Tools ride on a block at the end of an air cylinder's rod. Datum: the block's underside on the rod axis, upward positive.

- Rod: 9.96 mm plain up to +2 mm, M10 x 1.25 from +4 to +24 mm.
- A pad with a 16 mm foot screws on above and locks the block with 15 N m, about 7.5 kN. Its seat is at +14 mm.
- The tool stands on the upper face. It has two M6 threads 24 mm apart, on a line 22 mm from the axis, for cap screws with heads 10 x 6 mm.
- The cylinder's end is only 3.5 mm below the datum, so nothing may hang down.
- The block must be held against turning during tightening.
- Working load 491 N along the axis, at up to 500 mm/s.
- Width available 55 mm; mass at most 350 g.
- 6,000 a year, indoors.

S235 flat bar already has the right section, 40 x 16 mm, so the block is a 60 mm length with milled ends, holes and zinc plating. It weighs about 275 g. The parallel sides serve to hold it while the pad is tightened.

The rod's plain end reaches 2 mm into the block, so a 10.5 mm mouth, 2.5 mm deep, clears it. The thread then engages from +4 to +14 mm. Over those 10 mm the locking force shears the thread with about 7,500 / (π × 10 × 10 / 2) = 48 MPa.

A recess of 16.5 x 2 mm in the top puts the pad's seat at +14 mm and leaves 10 mm of rod for the pad. The tool's screws go in from below, in counterbores 11 mm wide and 6.5 mm deep, so the 6 mm heads stay inside. The block extends 33 mm on that side, which leaves 5.5 mm beyond the counterbores. A fine line crosses this end face.

CAD program (FreeCAD, mm):

```python
"""Tool block."""

import FreeCAD as App
import Part
from FreeCAD import Vector

LEAD_IN = 0.3
ROD_THREAD = 10.0
BLOCK_WIDTH = 40.0
BLOCK_HEIGHT = 16.0
BLOCK_EDGE = 0.5
BLOCK_FRONT, BLOCK_LENGTH = -33.0, 60.0
BLOCK_MOUTH_D, BLOCK_MOUTH_DEPTH = 10.5, 2.5  # clears the rod's plain end
TOOL_SCREWS = [(-12.0, -22.0), (12.0, -22.0)]  # counterbores for M6 cap screws
TOOL_HOLE_D, TOOL_SINK_D, TOOL_SINK_DEPTH = 6.6, 11.0, 6.5
PAD_SEAT_D, PAD_SEAT_DEPTH = 16.5, 2.0  # leaves block and pad 10 mm of the rod's thread each
LINE_Z, LINE_WIDTH, LINE_DEPTH = 3.0, 0.4, 0.3  # witness line across the end face

x = BLOCK_WIDTH / 2
front, back = BLOCK_FRONT, BLOCK_FRONT + BLOCK_LENGTH
c = BLOCK_EDGE
plan = Part.makePolygon([
    Vector(-x + c, front, 0),
    Vector(x - c, front, 0),
    Vector(x, front + c, 0),
    Vector(x, back - c, 0),
    Vector(x - c, back, 0),
    Vector(-x + c, back, 0),
    Vector(-x, back - c, 0),
    Vector(-x, front + c, 0),
    Vector(-x + c, front, 0),
])
block = Part.Face(plan).extrude(Vector(0, 0, BLOCK_HEIGHT))
rims = [e for e in block.Edges if abs(e.CenterOfMass.z - BLOCK_HEIGHT / 2) > BLOCK_HEIGHT / 4]
block = block.makeChamfer(BLOCK_EDGE, rims)

seat_z = BLOCK_HEIGHT - PAD_SEAT_DEPTH
cuts = [
    Part.makeCylinder(PAD_SEAT_D / 2, PAD_SEAT_DEPTH, Vector(0, 0, seat_z)),
    Part.makeCylinder(ROD_THREAD / 2, BLOCK_HEIGHT),
    Part.makeCone(ROD_THREAD / 2, ROD_THREAD / 2 + LEAD_IN, LEAD_IN, Vector(0, 0, seat_z - LEAD_IN)),
    Part.makeCylinder(BLOCK_MOUTH_D / 2, BLOCK_MOUTH_DEPTH),
]
for sx, sy in TOOL_SCREWS:
    cuts.append(Part.makeCylinder(TOOL_HOLE_D / 2, BLOCK_HEIGHT, Vector(sx, sy, 0)))
    cuts.append(Part.makeCylinder(TOOL_SINK_D / 2, TOOL_SINK_DEPTH, Vector(sx, sy, 0)))
cuts.append(Part.makeBox(BLOCK_WIDTH, 2 * LINE_DEPTH, LINE_WIDTH,
                         Vector(-x, BLOCK_FRONT - LINE_DEPTH, LINE_Z - LINE_WIDTH / 2)))
for tool in cuts:
    block = block.cut(tool)

result = block.removeSplitter()
Part.show(result)
```
